We need a lift-out tank for a spraying drone: 20 litres of farm chemicals plus a little air, carried by one hand, 500 a year.

Datum: centre of the frame's opening, level with the beams' top; y rearward, z up, both sides alike, mm. The beams are 50 deep, with inner faces at x 143, and carry the tank. Frame plates at y ±101 must not be touched, even when it is full. Rubber wedges bear on slanted corners from (140, 47) to (115, 95). A latch nose under each beam reaches in to x 129.5, at y 17, z -51 to -54, and stops the tank lifting. Above the beams there is room to x 210 and z 270.

To be welded on: a filler ring, 100 bore, 114 outside and 24 high, with a 100 spigot into the tank, filled from one side, and an outlet boss in a 16 hole facing forward at y -28, z -251. Two rubber feet stretch over stubs 28 x 104 x 14 at x 94.

HDPE stands the chemicals and welds to ring and boss. At 500 a year I rotomould it: the mould is cheap, and a closed hollow shape with a handle needs no core. The mouth is routed and the outlet drilled afterwards.

Between the beams the tank is 280 mm wide, 3 mm clear at each side. Above, it widens to 350 mm, and those shoulders rest on the beams. From front to back it is 190 mm, 6 mm off each plate.

Flat walls 3 mm thick would bulge when full. A tube moulded through the tank, 40 mm at its waist and level with the beams' middle, ties front to back where the gap is small.

A groove 13 mm deep along each side takes the latch nose, with 1 mm under it. Rotomoulding holds about ±1%, so the 55 mm from shoulder to groove floor varies by 0.5 mm: with only 0.3 mm under it the nose could foul by 0.2 mm, and with 1 mm at least 0.4 mm stays free. The floor has a sump for the outlet, and a recess in front lets the hose in. The filler neck leans out by 30° at one shoulder, beside a 28 mm wide handle. Under the grip 40 mm is left for the fingers, which is about what a gloved hand needs; a grip 12 mm lower would leave only 28 mm. Its top lies at z 226, still within the room.

The model, in build123d:

```python
"""Tank. x and y are the brief's; z = 0 lies 483 below the beams' top."""

from functools import cache
from math import cos, radians, sin, tan
from build123d import *

ARM_Z = 458
FRAME_H, PLATE_T = 50, 3.04
FRAME_BOT, FRAME_TOP = ARM_Z - FRAME_H / 2, ARM_Z + FRAME_H / 2
TANK_HALF_Y = 95
TANK_WALL = 3
TANK_ROUND = 7
TANK_UPPER, TANK_LOWER = (175, 31, 44), (140, 25, 48)  # half width, corner cut in x and in y
TANK_BOT, TANK_TOP, TANK_BEVEL = 250, 646, 18
TIE_D, TIE_WAIST, TIE_ROUND = 48, 40, 9  # a tube, moulded through at the frame's height, ties front and back: full, they bulge less than 1 at the plates, which stand 6 off
HANDLE = [(-152, 638), (-97, 709), (9, 709), (84, 652), (84, 638), (52, 638), (1, 686), (-87, 686), (-120, 638)]  # the grip stands 40 over the tank's top, for a gloved hand
HANDLE_W, NECK_TILT, NECK_D, NECK_AT, NECK_H = 28, 30, 112, (147.5, 691), 88
RECESS, SUMP, SUMP_Y, OUTLET_Z, OUTLET_D = (60, 28, 325), (42, 17, 214), (-28, 22), 232, 16
FOOT_X = 94
STUB = (28, 104, 14)
GROOVE_DEPTH = 13
GROOVE_H = 16
GROOVE_EDGE = 4
CAP_SKIRT = 24
LATCH_LIFT = 1


def outline(corners):
    """A flat face through corners (x, y) or (x, y, radius)."""
    turning = sum(a[0] * b[1] - a[1] * b[0] for a, b in zip(corners, [*corners[1:], corners[0]]))
    with BuildSketch() as sketch:
        Polygon(*[c[:2] for c in corners[::1 if turning > 0 else -1]], align=None)
        for x, y, radius in (c for c in corners if len(c) == 3):
            fillet(sketch.vertices().sort_by_distance((x, y, 0))[0], radius)
    return sketch.face()


def both_sides(half):
    """The corners of a right half, and their mirror images."""
    return [*half, *[(-c[0], *c[1:]) for c in half[::-1]]]


def oblong(x0, x1, y0, y1, radius=None):
    return outline([(x, y, radius) if radius else (x, y) for x, y in ((x0, y0), (x1, y0), (x1, y1), (x0, y1))])


def level(z, x=0, y=0):
    return Plane(origin=(x, y, z))


def turn(profile, plane=Plane.XY, mode=Mode.ADD):
    """Revolves corners (radius, height) about the plane's normal."""
    revolve(plane.location * Plane.XZ.location * outline(profile), Axis(plane.origin, plane.z_dir), mode=mode)


def peg(d, z0, z1, plane=Plane.XY, draft=0, mode=Mode.ADD):
    """A cylinder, d across at z0, that narrows toward z1 by the draft."""
    turn([(0, z0), (d / 2, z0), (d / 2 - abs(z1 - z0) * tan(radians(draft)), z1), (0, z1)], plane, mode)


def prism(face, z0, z1, plane=Plane.XY, draft=0, mode=Mode.ADD):
    """Extrudes a flat face from z0 to z1, narrowing by the draft."""
    extrude(plane.offset(z0) * face, z1 - z0, taper=draft, mode=mode)


def hole(at, along, d, depth):
    return dict(at=tuple(at), along=tuple(along), d=d, depth=depth)


def drill(holes):
    """Drilled holes with their points; threads at the major diameter."""
    for h in holes:
        plane, r, depth = Plane(origin=h["at"], z_dir=h["along"]), h.get("ream", h["d"]) / 2, h["depth"]
        mouth = [(h["tap"] / 2, -1), (h["tap"] / 2, h["tap_depth"]), (r, h["tap_depth"])] if "tap" in h else [(r, -1)]
        turn([(0, -1), *mouth, (r, depth), (0, depth + 0.6 * r)], plane, Mode.SUBTRACT)


def inset_face(face, inset):
    return Face(face.outer_wire().offset_2d(-inset, Kind.INTERSECTION)) if inset else face


def inset_plan(corners, inset):
    return inset_face(outline(corners), inset)


ALONG_Y = Plane(origin=(0, 0, 0), x_dir=(1, 0, 0), z_dir=(0, -1, 0))  # sketch x and y are x and z; its normal is -y
NECK = Plane(origin=(NECK_AT[0], 0, NECK_AT[1]), x_dir=(cos(radians(NECK_TILT)), 0, -sin(radians(NECK_TILT))), z_dir=(sin(radians(NECK_TILT)), 0, cos(radians(NECK_TILT))))


def tank_block(plan, z0, z1, bevel_at):
    """An eight-sided block with one bevelled end, as the core that rounding grows from."""
    half, cut_x, cut_y = plan
    with BuildPart() as p:
        corners = [(half - cut_x, -TANK_HALF_Y), (half, cut_y - TANK_HALF_Y), (half, TANK_HALF_Y - cut_y), (half - cut_x, TANK_HALF_Y)]
        prism(inset_plan(both_sides(corners), TANK_ROUND), z0 + TANK_ROUND, z1 - TANK_ROUND)
        chamfer(p.edges().group_by(Axis.Z)[bevel_at], TANK_BEVEL - 3)
    return p.part


def is_sharp(edge, solid):
    normals = [face.normal_at(edge @ 0.5) for face in solid.faces() if edge in face.edges()]
    return normals[0].get_angle(normals[-1]) > 3


@cache
def tank_hull():
    """The tank as a solid, without its tie."""
    grow = lambda core: add(offset(core, TANK_ROUND, kind=Kind.ARC, mode=Mode.PRIVATE))
    with BuildPart() as p:
        grow(tank_block(TANK_UPPER, FRAME_TOP, TANK_TOP, -1))
        grow(tank_block(TANK_LOWER, TANK_BOT, FRAME_TOP + 40, 0))
        add(tank_recess(), mode=Mode.SUBTRACT)
        fillet(p.edges().filter_by(lambda e: abs(e.center().Z - FRAME_BOT) < GROOVE_H and is_sharp(e, p.part)), GROOVE_EDGE)
        handle, *under = tank_fittings()
        for core in under:
            grow(core)
        turn([(0, -NECK_H), (NECK_D / 2, -NECK_H), (NECK_D / 2, -CAP_SKIRT), (0, -CAP_SKIRT)], NECK)
        grow(handle)
        fillet(p.edges().filter_by(lambda e: -1 < e.center().Z - TANK_TOP < 20 and e.center().X < NECK_AT[0] / 2 and e.length > 1 and is_sharp(e, p.part)), 4)
    return p.part


def tank_recess():
    """The way to the outlet, and the two grooves for the latches."""
    wide, narrow, top = RECESS
    with BuildPart() as core:
        loft([level(z) * oblong(-x, x, -TANK_HALF_Y - 20, y) for z, x, y in ((TANK_BOT - 8, wide - 3, SUMP_Y[0] - 1), (top, narrow - 3, -TANK_HALF_Y - 10))])
    with BuildPart() as p:
        add(offset(core.part, 3, kind=Kind.ARC, mode=Mode.PRIVATE))
        floor, half = FRAME_BOT - LATCH_LIFT - PLATE_T - 1, TANK_LOWER[0]  # 1 under the latch's nose, as the moulded height varies by 0.5
        for s in (1, -1):
            groove = [(half + 5, floor), (half - GROOVE_DEPTH, floor, 2), (half - GROOVE_DEPTH, floor + GROOVE_H, 4), (half + 5, floor + GROOVE_H)]
            prism(outline([(s * x, *rest) for x, *rest in groove]), -TANK_HALF_Y, TANK_HALF_Y, ALONG_Y)
    return p.part


def tank_fittings():
    """Cores of the handle, the sump and the two stubs for the feet."""
    r = TANK_ROUND
    with BuildPart() as handle:
        prism(inset_plan(HANDLE[:3] + [(96, 645), (96, 620), (68, 620)] + HANDLE[6:8] + [(-136, 620), (-152, 620)], r), r - HANDLE_W / 2, HANDLE_W / 2 - r, ALONG_Y)
    with BuildPart() as under:
        prism(inset_plan(both_sides([(SUMP[1], SUMP[2]), (SUMP[0] + 14, TANK_BOT + 20)]), r), r - SUMP_Y[1], -r - SUMP_Y[0], ALONG_Y)
        for s in (1, -1):
            prism(oblong(s * FOOT_X - STUB[0] / 2 + r, s * FOOT_X + STUB[0] / 2 - r, r - STUB[1] / 2, STUB[1] / 2 - r), TANK_BOT - STUB[2] + r, TANK_BOT + 12)
    return [handle.part, *under.solids()]


def tank_tie(wall=0):
    """The way through the tie, which narrows to its middle and is rounded into both faces."""
    mouth, face = TIE_D / 2 + wall, TANK_HALF_Y - wall
    half = [(mouth, face, TIE_ROUND - wall), (TIE_D, face), (TIE_D, face + 1), (0, face + 1)]
    turn([(TIE_WAIST / 2 + wall, 0), *half, *[(r, -y, *rest) for r, y, *rest in half[::-1]]], ALONG_Y.shift_origin((0, 0, ARM_Z)), Mode.SUBTRACT)


@cache
def tank_body():
    with BuildPart() as p:
        add(tank_hull())
        tank_tie()
    return p.part


@cache
def tank_room():
    """The room for 20 litres of liquid and 0.4 of air."""
    with BuildPart() as p:
        add(offset(tank_hull(), -TANK_WALL, kind=Kind.ARC, mode=Mode.PRIVATE))
        fillet(p.faces().sort_by(Axis(NECK.origin, NECK.z_dir))[-1].edges(), 1.5)
        tank_tie(TANK_WALL)
    return p.part


OUTLET_HOLE = hole((0, SUMP_Y[0], OUTLET_Z), (0, 1, 0), OUTLET_D, 6)
MOUTH_D = NECK_D - 12

with BuildPart() as p:
    add(tank_body())
    add(tank_room(), mode=Mode.SUBTRACT)
    peg(MOUTH_D, -CAP_SKIRT - TANK_WALL - 1, 0, NECK, mode=Mode.SUBTRACT)
    drill([OUTLET_HOLE])

result = p.part
```
